Supply cables come up from the floor into a medical machine and end at round connectors. Each connector needs a bracket that holds it where a hand can reach the plug; there are three per system, 36 a year.

The socket has a 56 mm square flange, a 48 mm barrel and four M4 screws on 44 × 44 mm. Its plug is 80 mm long with a 56 mm coupling ring. The bracket is fixed by two M6 screws, 40 mm apart, in a line 70 mm from the socket's axis. In one place the plug hangs between socket and mounting face, and its cable runs straight on through a 70 mm hole in that face, on the socket's axis. In the other two the socket is turned over, and its wiring needs 72 mm there instead. Those two stand side by side, 120 mm apart. Assume a 200 N tug on the cable, in either direction.

A Z bent from one strip of 4 mm steel holds the socket clear of its mounting face and leaves three sides open for a hand. It is laser-cut, bent twice, tapped and zinc plated.

The Z is 110 mm high, 106 under the top plate. The 80 mm plug fits there with 30 mm to spare under the socket's flange. The wiring fits too when the socket is turned over, so one bracket serves all three places.

The upright stands 41 mm from the socket's axis, 13 clear of the coupling ring. The width of 70 mm takes the flange and leaves 50 between neighbours.

A tug away from the mounting face is the worst case. It bends the foot at its two screw holes: 200 × 70 / (57 × 4² / 6) = 92 MPa, well below the 235 of this steel.

The M4 holes are tapped through the plate, so no nuts have to be held behind the socket.

The model, in OpenSCAD:

```openscad
// Socket stand. A Z; the origin lies under its socket, level with its foot.

$fn = 96;

function grid(xs, ys) = [for (x = xs, y = ys) [x, y]];

CLEAR_M6 = 6.6;
THROUGH = 1200;
SOCKET_D = 48;
SOCKET_BOLTS = grid([-22, 22], [-22, 22]);

// bracket that holds a socket where a hand reaches its plug
STAND_H = 110;
STAND_W = 70;
STAND_T = 4;
STAND_WEB = -45;
STAND_BOLTS = grid([-70], [-20, 20]);

t = STAND_T;
web = STAND_WEB;
toe = STAND_BOLTS[0][0] - 15;

// Points along an arc from angle a to angle b.
function arc(centre, r, a, b, steps = $fn / 4) =
    [for (i = [0:steps]) centre + r * [cos(a + (b - a) * i / steps), sin(a + (b - a) * i / steps)]];

// Holes along z, right through.
module holes(points, d) {
    for (p = points)
        translate(p)
            cylinder(d = d, h = THROUGH, center = true);
}

// The Z from the side; each bend has one centre for its inner and outer radius.
module section() {
    low = [web - t, 2 * t];
    high = [web + 2 * t, STAND_H - 2 * t];
    polygon(concat(
        [[toe, 0]],
        arc(low, 2 * t, -90, 0),
        arc(high, t, 180, 90),
        [[STAND_W / 2, STAND_H - t], [STAND_W / 2, STAND_H]],
        arc(high, 2 * t, 90, 180),
        arc(low, t, 0, -90),
        [[toe, t]]
    ));
}

module stand() {
    difference() {
        rotate([90, 0, 0])
            linear_extrude(height = STAND_W, center = true)
                section();
        holes([[0, 0]], SOCKET_D + 0.5);
        holes(SOCKET_BOLTS, 4);
        holes(STAND_BOLTS, CLEAR_M6);
    }
}

stand();
```
